Top closure for a robot's dust bin, welded on for life. The owner lifts the bin out by it with one hand.

Datum: robot's centre on the floor; y rearward, z up.

- Bin rim at z 80.3, walls 2 mm, clear polycarbonate. Corners (x, y): (−73, −6), (76, −6), (76, 60), (−59, 60), (−68, 69), (−92, 45), (−73, 3).
- Another cover lies at z 82.5.
- Below z 56.5 the bin narrows to x −73 to 73, y −6 to 60, so the slanted corner has a floor of its own at z 58.5. A filter takes up x −42 to 42, y 45 to 60, z 46 to 71.
- Two latches, 30 × 11.8 mm, sliding 2.6 mm on springs; tongues 19.5 mm wide must reach y −8 and y 62 at z 74.6 to 76.6, under the edge of the well.
- A keeper, 1.5 mm thick, is welded under each latch at z 74.5. It holds the latch and its spring, and closes the latch's bed toward the inside of the bin.
- A station sucks the bin empty through a port in the slanted left rear corner, z 68.5. Dust lies on the floor at z 36.4 and must go too.
- Suction 5.5 kPa; contents 200 g.
- 50,000 a year.

One hand has to release both latches and lift, so they lie 44 mm apart on the middle line and are pinched toward each other. Each has a window of 26.5 × 13.6 mm and a finger recess 0.8 mm deep. Walls 1.6 mm thick below the plate guide the latch.

The plate is 2 mm thick, 1.5 mm in a shallow field in its middle, and ends at z 82.3, 0.2 mm under the cover. Suction over the 66 mm span gives about 0.75 × 0.0055 × (66/1.5)² = 8 MPa in that field, little for polycarbonate. The bin is of the same material, so the two weld well.

Air takes the shortest way, so a port near the top would leave the dust on the floor. Two walls, 1.8 mm thick, hang from the lid round the port's corner down to z 52, or to z 58.7 over the slanted corner's own floor. They form a shaft that draws from 16 mm above the floor. A tongue 2 mm deep centres the lid in the rim for welding. Flat on the rim, the plate would spread the ultrasound over 2 mm of width and melt only in patches, so an energy director runs under it along the middle of the rim: a ridge 0.5 mm high and 0.6 mm wide with a 60° tip. Its melt, spread over the whole rim, is a film of 0.08 mm, which still leaves 0.12 mm under the cover. Across the rim's notches for the latches' tongues the ridge hangs free, 3.2 mm above the tongues. The guide walls would lie just as flat on the keepers that are welded to them, so the same ridge runs along their lower ends. Everything stands on one face, so the moulding needs no slides.

CAD program (FreeCAD, mm):

```python
"""Bin lid."""

import math

import FreeCAD as App
import Part
from FreeCAD import Vector

WALL = 2
DRAFT = 0.6  # degrees, on deep moulded walls unless they name their own
PLAY = 0.2  # between mouldings that move on each other
LATCH_W = 30
LATCH_Y = (-5.5, 6.3)
LATCH_Z = (2.1, 7.7)
LATCH_TRAVEL = 2.6
LATCH_WINDOW, LATCH_RECESS_W = (26.5, 13.6), 42
LATCH_BACK = 8.85  # to here the bed and keeper shut a latch off from the inside of the bin
BIN = [(-73, -6), (76, -6), (76, 60), (-59, 60), (-68, 69), (-92, 45), (-73, 3)]
BIN_BODY = (-73, 73, -6, 60)
BIN_NOSE_Z = 56.5
BIN_RIM = 80.3
BIN_WALL = 2
BAFFLE = (-45, 33, 52)  # x, y and lower edge of the shaft through which the station draws from the bin's floor
BIN_LATCHES = [(0, 5), (0, 49)]
RIDGE_H, RIDGE_W, RIDGE_SLOPE = 0.5, 0.6, 30  # energy directors, which melt in the ultrasonic welds; the slope of each flank makes a tip of 60 degrees


def rect(x0, x1, y0, y1):
    return [(x0, y0), (x1, y0), (x1, y1), (x0, y1)]


def pad(place, wide, high):
    return rect(place[0] - wide / 2, place[0] + wide / 2, place[1] - high / 2, place[1] + high / 2)


def shape(corners, z, radius=0, inset=0, draft=0):
    """A counterclockwise polygon drawn in by inset, given round corners, then drawn in by draft."""
    points = [Vector(x, y, z) for x, y in corners]
    count = len(points)
    ways = [(points[(i + 1) % count] - points[i]).normalize() for i in range(count)]
    bends = []
    for i, point in enumerate(points):
        a, b = ways[i - 1], ways[i]
        inward = Vector(-a.y - b.y, a.x + b.x, 0)
        corner = point + inward * ((inset + draft) / (1 + a.dot(b)))
        if not radius:
            bends.append((corner, corner, corner))
            continue
        # draft narrows the outer corners and widens the inner ones
        r = radius - draft if a.cross(b).z > 0 else radius + draft
        half = a.getAngle(b) / 2
        trim = r * math.tan(half)
        middle = corner + (b - a).normalize() * (r / math.cos(half) - r)
        bends.append((corner - a * trim, middle, corner + b * trim))
    edges = []
    for i, (start, middle, end) in enumerate(bends):
        if radius:
            edges.append(Part.Arc(start, middle, end).toShape())
        edges.append(Part.LineSegment(end, bends[(i + 1) % count][0]).toShape())
    return Part.Wire(edges)


def straight(corners, z0, z1, radius=0, inset=0):
    return Part.Face(shape(corners, z0, radius, inset)).extrude(Vector(0, 0, z1 - z0))


def tapered(corners, z0, z1, angle=DRAFT, radius=0, inset=0):
    """An outline carried from z0 to z1, narrowing on its way by the draft, or widening if angle is negative."""
    draft = abs(z1 - z0) * math.tan(math.radians(angle))
    return Part.makeLoft([shape(corners, z0, radius, inset), shape(corners, z1, radius, inset, draft)], True, True)


def latch_bed(frame, back, end_wall):
    """Guide walls, and the cuts for window and finger recess, for a latch in a plate of thickness WALL."""
    half, front = LATCH_W / 2 + PLAY, LATCH_Y[0] - LATCH_TRAVEL
    end = LATCH_Z[1] + 0.1
    walls = tapered(rect(-half - 1.6, half + 1.6, front - end_wall, back), WALL, end)
    walls = walls.cut(tapered(rect(-half, half, front, back + 1), WALL, end, -DRAFT))
    # the ridge for welding the keeper, which covers only the inner 1.1 mm of the end wall
    x, y = half + 0.8, front - 0.6
    ridge = tapered(rect(-x, x, y, back - 0.4), end, end + RIDGE_H, RIDGE_SLOPE, inset=-RIDGE_W / 2)
    ridge = ridge.cut(tapered(rect(-x, x, y, back + 1), end, end + RIDGE_H, -RIDGE_SLOPE, inset=RIDGE_W / 2))
    cuts = [
        straight(pad((0, 0), *LATCH_WINDOW), 0, WALL),
        straight(pad((0, 0), LATCH_RECESS_W, LATCH_WINDOW[1]), 0, 0.8, 2),
    ]
    matrix = frame.toMatrix()
    return [solid.transformed(matrix) for solid in (walls, ridge)], [solid.transformed(matrix) for solid in cuts]


def bin_latch_frames():
    top = BIN_RIM + WALL
    return [
        App.Placement(Vector(*BIN_LATCHES[0], top), App.Rotation(Vector(1, 0, 0), 180)),
        App.Placement(Vector(*BIN_LATCHES[1], top), App.Rotation(Vector(0, 1, 0), 180)),
    ]


top = BIN_RIM + WALL
lid = straight(BIN, BIN_RIM, top, 3)
tongue = straight(BIN, BIN_RIM - WALL, BIN_RIM, 1.2, BIN_WALL + 0.1)
tongue = tongue.cut(straight(BIN, BIN_RIM - WALL, BIN_RIM, 0.5, BIN_WALL + 1.4))
tongue = tongue.cut(straight(pad((0, 27), 38, 80), BIN_RIM - WALL, BIN_RIM))

# the ridge for welding, along the middle of the bin's rim
near, far = (BIN_WALL - RIDGE_W) / 2, (BIN_WALL + RIDGE_W) / 2
ridge = tapered(BIN, BIN_RIM, BIN_RIM - RIDGE_H, RIDGE_SLOPE, 3 - near, near)
ridge = ridge.cut(tapered(BIN, BIN_RIM, BIN_RIM - RIDGE_H, -RIDGE_SLOPE, 3 - far, far))

panel = straight(pad((0, 27), 120, 38), top - 0.5, top, 3)
for place in BIN_LATCHES:
    panel = panel.cut(straight(pad(place, 46, 18), top - 0.5, top))
cuts = [panel, straight(rect(-52, 80, BIN_BODY[3] - 3.5, 70), top - 0.4, top)]

x, y, edge = BAFFLE
gap = BIN_WALL + 0.25
across = tapered(rect(x - 1.8, x, y, BIN_BODY[3] - gap), BIN_RIM, edge)
along = tapered(rect(BIN_BODY[0] + gap, x, y, y + 1.8), BIN_RIM, edge)

# in the nose the baffle ends along the slanting wall
(x0, y0), (x1, y1) = BIN[5], BIN[6]
slope = (x1 - x0) / (y1 - y0)
start = x1 + (y - y1) * slope + (BIN_WALL + 0.15) * math.hypot(1, slope)
nose = tapered(
    [(start, y), (BIN_BODY[0] + 4, y), (BIN_BODY[0] + 4, y + 1.8), (start + 1.8 * slope, y + 1.8)],
    BIN_RIM,
    BIN_NOSE_Z + BIN_WALL + 0.2,
)

parts = [tongue, ridge, across, along, nose]
for frame in bin_latch_frames():
    bed, openings = latch_bed(frame, LATCH_BACK, 1.6)
    parts += bed
    cuts += openings

lid = lid.multiFuse(parts).removeSplitter()
for cut in cuts:
    lid = lid.cut(cut)

result = lid.removeSplitter()
Part.show(result)
```
